Please close the left flank of a quadcopter's electronics bay, from about y = 80 to −51. Datum: frame centre, x to the left, y forward, z up from the lower plate.

- 5 mm posts stand at (18, 52) and (18, −8). The cover drops over them before the upper plate goes on.
- The upper plate lies at z = 23 to 25. Its ears reach x = 23 near y = 48 and y = −2, and can hold the cover down.
- Battery straps, 20 mm wide, pass between cover and upper plate at y = 22 and −29.
- Motor leads enter over the lower plate's edge near y = 42 and y = 0, up to 4 mm high.
- A USB-C plug, 12.35 × 6.5 mm, enters near y = 20, z = 13.
- Propellers sweep 63.5 mm round (95.4, ±71.5).

It takes no flight load, only knocks. Renters must find the craft in grass. 2,000 a year.

Knocks, radio gear inside and the need to be seen lead to orange polycarbonate, injection moulded with a 1.8 mm wall. The mould opens sideways, so faces along that direction have 1.5° of draft, but the upper and lower faces of the lugs and the ledge only 0.75°. The outside is made of flat facets and reaches x = 26 at most, but only about 23 where the front propeller passes closest, which keeps it at least 9 mm clear of the propellers.

It needs no screws of its own. Lugs at two heights have 5.3 mm bores that slide over each post, and a ledge in the top rim lies under the upper plate's ears, which hold the cover down on the lower plate. The bores stand across the mould's opening, so it needs a core pin for each post, drawn out upward before it opens.

Between the ears the top edge drops to z = 21, and behind them to 19. That leaves about 2 and 4 mm under the upper plate for the straps. Two arches in the lower edge, 4.5 mm high, let in the motor leads. The USB window is 18.5 mm long and up to 11 mm high, so the plug's body passes and not just its tip. A rear opening and two slanted gills complete the side.

CAD program (CadQuery, mm):

```python
"""Left cover, mirrored from the right one. X points to the right here, so it lies at negative X."""

import math
import cadquery as cq

ARM_T = 5
MIDDLE_T = 2
TOP_T = 2
BAY_H = 23  # clear height over the stack
TAIL_H = ARM_T + MIDDLE_T + BAY_H  # clear height at nose and tail
POST_D = 5
STACK_Y = 22
POST_X, POST_PITCH = 18, 60
FRONT_POST, REAR_POST = (POST_X, STACK_Y + POST_PITCH / 2), (POST_X, STACK_Y - POST_PITCH / 2)
FRONT_EAR = [(17.9, 80), (19.3, 58.7), (21.3, 57.5), (23, 47.6), (15.2, 41.7)]
REAR_EAR = [(15.2, 5.2), (23.1, -2), (21.9, -12.3), (16.8, -14.4)]
COVER_WALL, COVER_DRAFT, COVER_PLAY = 1.8, 1.5, 0.2
COVER_BASE_X, COVER_BASE_Z, COVER_OUT_X = 13, -3, 26.5
COVER_SILL_X, COVER_LEDGE_X = 22, 23  # where it bears on the lower plate, and the upper plate on it
COVER_ROWS = [  # y, y at the inner side, top edge (x, z), shoulder (x, z), knee z, x at the base
    (80.5, 81, 18.6, 15.5, 19.2, 14, 12, 18.9),
    (72, 76, 19.4, 19, 20.2, 17.5, 12, 19.7),  # the nose climbs in two slanted steps
    (71, 75, 19.6, 21, 20.4, 19.4, 12, 19.9),
    (68, 72, 19.9, 22, 20.8, 20.4, 12, 20.2),
    (66, 70, 21.2, 24.8, 22.4, 23, 12, 21.6),
    (46.5, 38.8, 24.4, 24.8, 25.4, 23.6, 12, 23.6),
    (38.5, 33.4, 22.9, 21, 25.3, 18, 14, 23.8),
    (6, 12, 20.6, 21, 25.2, 17, 10, 23.8),
    (-0.8, 8.6, 24.4, 24.8, 25.6, 20.5, 9, 23.6),
    (-14, -17.5, 23, 24.8, 26, 16.5, 7.5, 22.8),
    (-20, -20.6, 21.6, 19, 23.2, 15.5, 6, 22.4),
    (-38, -37.5, 18.6, 19, 20.8, 16.5, 6, 20.4),
    (-41.5, -41, 18.6, 23.5, 20.4, 21, 6, 20),
    (-47, -47.5, 18, 23.5, 19.4, 21.5, 6, 19.1),
    (-51.5, -52, 16.7, 22, 17.2, 21, 6, 16.9),
]
COVER_LOWER_EDGE = [(82, 13.5), (63, 0), (53, 0), (49.5, 4.5), (35.5, 4.5), (32.5, 0), (11.5, 0), (8.5, 4.5), (-10, 4.5), (-13, 0.1), (-15.5, 0.1),
                    (-17, -1), (-25.5, -1), (-28, 5.5), (-34, 9), (-44, 17.3), (-53, 20.5)]
COVER_INNER_EDGE = [(18, 85), (18, -8), (16.9, -15), (16.9, -20), (17.8, -21), (15.8, -42), (15.5, -56)]
COVER_WINDOWS = [
    [(19, 19), (29.5, 17), (29.5, 10.5), (27.5, 8), (13.5, 8), (11, 11), (11, 19)],  # passes the body of a USB-C plug, 12.35 x 6.5
    [(-14.8, 15.6), (-14.8, 7.6), (-19.2, 2.2), (-19.2, 13.6)],
    [(64.5, 19), (60.5, 9.5), (58.5, 9.5), (62.5, 19)],  # gills
    [(60, 19), (56, 9.5), (54, 9.5), (58, 19)],
]
COVER_LUGS, COVER_LUG_PLAY = ((7.5, 1.2), (BAY_H - 0.5, 1.8)), 0.3  # height of the middle and thickness
COVER_LUG_ROWS = [(-4.2, 4), (-2.2, 8.2), (8, 9.2)]  # x from the standoff, width


def cover_body(wall=0):
    """The faceted hull of the right cover; with wall, the room inside it. The mould opens along X."""
    slope, sections = math.tan(math.radians(COVER_DRAFT)), []
    # Under a ramp the room also steps along Y, so that the wall stays even
    ramps = [0, *(math.tan(math.atan2(a[3] - b[3], a[0] - b[0]) / 2) for a, b in zip(COVER_ROWS, COVER_ROWS[1:])), 0]
    for k, (y, inner_y, top_x, top_z, side_x, side_z, knee_z, base_x) in enumerate(COVER_ROWS):
        y, inner_y = (v + wall * (ramps[k] + ramps[k + 1]) for v in (y, inner_y))
        crest = (COVER_BASE_X, inner_y, top_z - wall + slope * (top_x - COVER_BASE_X))
        skin = [(top_x - wall / 2, top_z - wall), (side_x - wall, side_z - wall / 2), (side_x - wall, knee_z), (base_x - wall, COVER_BASE_Z)]
        if wall:
            skin[0] = (min(skin[0][0], skin[1][0] - COVER_PLAY), skin[0][1])
        sections.append([crest, *((x, y, z) for x, z in skin), (COVER_BASE_X, inner_y, COVER_BASE_Z)])
    # Each facet is flat: a four-sided one that would twist is creased along its diagonal
    facets = [sections[0], sections[-1]]
    for row, following in zip(sections, sections[1:]):
        facets += [[row[k - 1], row[k], following[k], following[k - 1]] for k in range(len(row))]
    faces = []
    for corners in facets:
        a, b, c = (cq.Vector(p) for p in corners[:3])
        normal = (b - a).cross(c - a).normalized()
        flat = all(abs((cq.Vector(p) - a).dot(normal)) < 1e-9 for p in corners)
        polygons = [corners] if flat else [[corners[-1], *corners[k:k + 2]] for k in range(len(corners) - 2)]
        faces += [cq.Face.makeFromWires(cq.Wire.makePolygon(p, close=True)) for p in polygons]
    return cq.Workplane(obj=cq.Solid.makeSolid(cq.Shell.makeShell(faces)).fix())


def cover_hull():
    """What the cavity forms: the hull with its lower edge, arches and windows."""
    reach = COVER_OUT_X - COVER_BASE_X
    rise = math.tan(math.radians(COVER_DRAFT))
    below = [*COVER_LOWER_EDGE, (COVER_LOWER_EDGE[-1][0], 2 * COVER_BASE_Z), (COVER_LOWER_EDGE[0][0], 2 * COVER_BASE_Z)]
    start_z = -rise * (COVER_SILL_X - COVER_BASE_X)
    start = cq.Wire.makePolygon([(COVER_BASE_X, y, start_z + z) for y, z in below], close=True)
    hull = cover_body().cut(cq.Solid.extrudeLinear(start, [], cq.Vector(reach, 0, reach * rise)))
    for points in COVER_WINDOWS:
        window = (
            cq.Workplane("YZ", origin=(COVER_OUT_X, 0, 0))
            .polyline(points)
            .close()
            .extrude(-POST_D - COVER_WALL, taper=COVER_DRAFT)
        )
        hull = hull.cut(window)
    return hull


def make_right_cover():
    slope = math.tan(math.radians(COVER_DRAFT))
    lugs = []
    for x, y in (FRONT_POST, REAR_POST):
        for z, thick in COVER_LUGS:
            rows = [
                cq.Workplane("YZ", origin=(x + along, y, z)).rect(width, thick + slope * along).val()
                for along, width in COVER_LUG_ROWS
            ]
            lugs.append(cq.Solid.makeLoft(rows, True))
    lugs = cover_body(COVER_WALL / 2).intersect(cq.Compound.makeCompound(lugs))

    inboard = [*COVER_INNER_EDGE, (0, COVER_INNER_EDGE[-1][1]), (0, COVER_INNER_EDGE[0][1])]
    part = (
        cover_hull()
        .cut(cover_body(COVER_WALL))
        .cut(cq.Workplane("XY").polyline(inboard).close().extrude(TAIL_H, both=True))
        .union(lugs)
    )

    # The upper plate's ears lie in its rim and hold it down on the lower plate
    ears = [(x + COVER_PLAY * 1.5, y) for x, y in (*FRONT_EAR, *REAR_EAR)]
    ledge = cq.Plane(origin=(COVER_LEDGE_X, 0, BAY_H), xDir=(1, 0, slope / 2), normal=(-slope / 2, 0, 1))
    rim = (
        cq.Workplane(ledge)
        .polyline([(x - COVER_LEDGE_X, y) for x, y in (*ears, (0, ears[-1][1] - 7), (0, ears[0][1]))])
        .close()
        .extrude(2 * TOP_T)
    )
    posts = (
        cq.Workplane("XY")
        .pushPoints([FRONT_POST, REAR_POST])
        .circle((POST_D + COVER_LUG_PLAY) / 2)
        .extrude(TAIL_H, both=True)
    )
    return part.cut(rim).cut(posts)


result = make_right_cover().mirror("YZ")
```
